At each end of a pool robot's tub a hand needs something to hold, and the same part takes the bumps against the pool wall, in chlorinated water and sun. Distances are from the body's middle and heights from the floor: on the centreline the tub's end stands at 239 mm at its rim (height 142), at 234 mm at a height of 81, at 221 mm at 54 and at 190 mm at 30, curving back to both sides, with a finger hollow 104 mm wide behind it that arches up to a height of 73 and reaches in to 184 mm, is open below and drains the tub, so it mustn't be blocked. Screws of 3.5 mm come from inside the tub through pockets 8.6 mm wide whose seats lie at 221 mm on the centreline (height 81) and at 198 mm, 64 mm to either side (height 56); the part may reach out to 275 mm, must bear 125 N when two hands lift the flooded robot, and is needed 40,000 times a year.

A frame round the hollow spreads the bumps over the tub's end, and a bowed bar across its top gives the fingers a hold and meets the wall first. Both come in one ASA moulding drawn along the body, so there are no slides.

The frame follows the tub with a 0.3 mm gap and stands 3.7 mm proud. That brings its foremost edge only to about 239 mm, level with the tub's rim, so with the frame alone the rim would take the bumps too. The bar's front therefore lies at 243 mm, 4 mm ahead of the rim. That serves for a wall met up to about 15 degrees off square; at a greater slant the rim can still touch first.

The bar is 17 mm high. Its middle is at a height of 66, where it joins the top of the frame and leaves one gap of about 20 mm below it for fingers and water. An adult's finger is about 12 to 16 mm thick at the last joint: a bar across the middle of the opening, at a height of 54, would leave gaps of only about 10 and 8 mm above and below it, 2 to 8 mm too small. Behind the bar's middle are about 41 mm, so it takes the fingers, but not a whole hand. Its bow has a radius of 96 mm, so that its ends run into the frame; at 108 mm they would stand out past the frame's edge.

The bar is hollow from behind, with a 2.6 mm wall, to avoid sink marks. Taken as a 112 mm beam on simple supports, it sees 125 × 112 / 4 = 3,500 N mm. On a section of about 300 mm³ that is 12 MPa, low for ASA.

Three 7.4 mm bosses reach into the pockets for the screws, so no screw head shows outside.

CAD program (CadQuery, mm):

```python
"""End grip."""

import math
import cadquery as cq

DRAFT = 0.6  # degrees, on bosses, ribs and pockets
GAP = 0.3  # between mouldings
SEAM_Z, BELLY_Z = 142, 23  # above the floor
EGG_W, EGG_L, EGG_H = 159, 240, 171  # half axes of the egg-shaped dome that closes the tub from above; the tub's rim is its section at the seam
EGG_Z = 125  # height of its centre
PLAN_POWER, CROWN_POWER = 2.35, 2.05  # how full it is, from above and from the side
GRIP_OUTLINE = [(0, 88), (30, 86), (54, 77), (69, 61), (74, 45), (69, 34.5), (45, 31), (0, 30)]
GRIP_OPENING = [(0, 72.5), (25, 70.5), (45, 63.5), (56, 53), (52, 43), (28, 38.5), (0, 37.5)]
GRIP_T, GRIP_HEEL = 3.7, 193.5
BAR_D, BAR_Y, BAR_Z = 17, 243, 66  # the bar joins the top of the frame, with room for fingers below, and stands ahead of the tub's rim
BAR_R, BAR_ARC = 96, 80  # its bow, which ends inside the frame
GRIP_SCREWS = [(0, 221, 81), (-64, 198, 56), (64, 198, 56)]  # x, distance of the seat from the body's middle, z: high enough for a straight driver from inside the tub


def slope(angle):
    return math.tan(math.radians(angle))


def pilot(screw_d):
    """The mouth of the hole for a thread-forming screw."""
    return round(0.8 * screw_d + 0.1, 1)


def post(origin, way, d, length, draft=DRAFT):
    """A round boss or core pin, d across at its origin; it narrows along its way."""
    return cq.Solid.makeCone(d / 2, d / 2 - length * slope(draft), length, cq.Vector(*origin), cq.Vector(*way))


def closed_curve(points):
    """A smooth ring through an even number of points, in two halves."""
    p, half = [cq.Vector(*point) for point in points] * 2, len(points) // 2
    ways = [(p[k + 1] - p[k - 1]) * (2 / 3) - (p[k + 2] - p[k - 2]) * (1 / 12) for k in (0, half)]
    return cq.Wire.assembleEdges(
        [
            cq.Edge.makeSpline(p[k : k + half + 1], tangents=ways[::turn], parameters=list(range(half + 1)), scale=False)
            for k, turn in ((0, 1), (half, -1))
        ]
    )


def grown(outline, by, count=48):
    """Points on the smooth closed curve through a clockwise outline, moved outward."""
    curve = cq.Edge.makeSpline([cq.Vector(x, y, 0) for x, y in outline], periodic=True)
    steps = [k / count for k in range(count)]
    return [curve.positionAt(t) + cq.Vector(0, 0, 1).cross(curve.tangentAt(t)) * by for t in steps]


def oval(z, half_w, half_l, power):
    turns = [2 * math.pi * k / 32 for k in range(32)]
    radii = [(abs(math.cos(t)) ** power + abs(math.sin(t)) ** power) ** (-1 / power) for t in turns]
    return closed_curve([(half_w * r * math.cos(t), half_l * r * math.sin(t), z) for r, t in zip(radii, turns)])


def egg_row(z, inset=0):
    size = (1 - ((z - EGG_Z) / (EGG_H - inset)) ** CROWN_POWER) ** (1 / CROWN_POWER)
    return z, (EGG_W - inset) * size, (EGG_L - inset) * size, PLAN_POWER


def hull_row(z, inset=0):
    """The tub's section: nearly upright under the seam, then tucked in to the belly, squarer as it goes down."""
    _, half_w, half_l, power = egg_row(SEAM_Z)
    depth = SEAM_Z - BELLY_Z
    f = max(SEAM_Z - z, 0) / depth
    half_w -= 0.075 * (SEAM_Z - z) + 12 * f**10 + inset * math.hypot(1, 0.075 + 120 * f**9 / depth)
    half_l -= 0.03 * (SEAM_Z - z) + 61 * f**4.6 + inset * math.hypot(1, 0.03 + 61 * 4.6 * f**3.6 / depth)
    return z, half_w, half_l, power - 0.12 * f + 1.5 * f**4.6


def hull(inset):
    low, high = BELLY_Z + max(inset, 0), SEAM_Z + 2
    return cq.Solid.makeLoft([oval(*hull_row(low + (high - low) * (k / 13) ** 1.4, inset)) for k in range(14)])


def grip_prism(half_outline, lean):
    """A grip's outline drawn along the body; with a positive lean it narrows toward the front."""
    outline = half_outline + [(-x, z) for x, z in half_outline[-2:0:-1]]
    return cq.Solid.makeLoft(
        [closed_curve([(p.x, y, p.y) for p in grown(outline, (y + 215) * slope(lean), 40)]) for y in (-250, -170)],
        ruled=True,
    )


def grip_bar(inset):
    """The bar across a grip: a round front on straight flanks."""
    r, centre = BAR_D / 2 - inset, BAR_R - BAR_D / 2
    x, z = (centre + 0.4 * r, 0.92 * r) if inset else (centre + 0.05 * r, r)
    return (
        cq.Workplane("XZ")
        .moveTo(x, -z)
        .threePointArc((centre + r, 0), (x, z))
        .lineTo(centre - 14, r + 0.5)
        .lineTo(centre - 14, -r - 0.5)
        .close()
        .revolve(BAR_ARC, (0, 0, 0), (0, 1, 0))
        .rotate((0, 0, 0), (0, 0, 1), -90 - BAR_ARC / 2)
        .translate((0, BAR_R - BAR_Y, BAR_Z))
    )


def bar_clearance():
    """The room behind the bar's lower flank, which ends square."""
    return cq.Solid.extrudeLinear(oval(*hull_row(BAR_Z - BAR_D / 2 + 1.6, -GAP - 0.2)), [], cq.Vector(0, 0, -3))


def make_grip():
    ahead_of_heel = cq.Workplane("XZ", origin=(0, -GRIP_HEEL, 0)).rect(400, 400).extrude(100)
    grip = (
        cq.Workplane(obj=hull(-GRIP_T))
        .intersect(grip_prism(GRIP_OUTLINE, 1.5))
        .cut(grip_prism(GRIP_OPENING, -1.5))
        .faces("<Y")
        .edges()
        .fillet(1.5)
        .union(grip_bar(0).cut(bar_clearance()))
        .cut(grip_bar(2.6))
        .cut(hull(-GAP))
        .intersect(ahead_of_heel)
    )
    boss_limit, pilot_limit = hull(-2), hull(-1.4)
    for x, y, z in GRIP_SCREWS:
        boss = cq.Workplane(obj=post((x, -y, z), (0, -1, 0), 7.4, 30, -DRAFT)).intersect(boss_limit)
        hole = cq.Workplane(obj=post((x, -y, z), (0, -1, 0), pilot(3.5), 30)).intersect(pilot_limit)
        grip = grip.union(boss).cut(hole)
    return grip


result = make_grip()
```
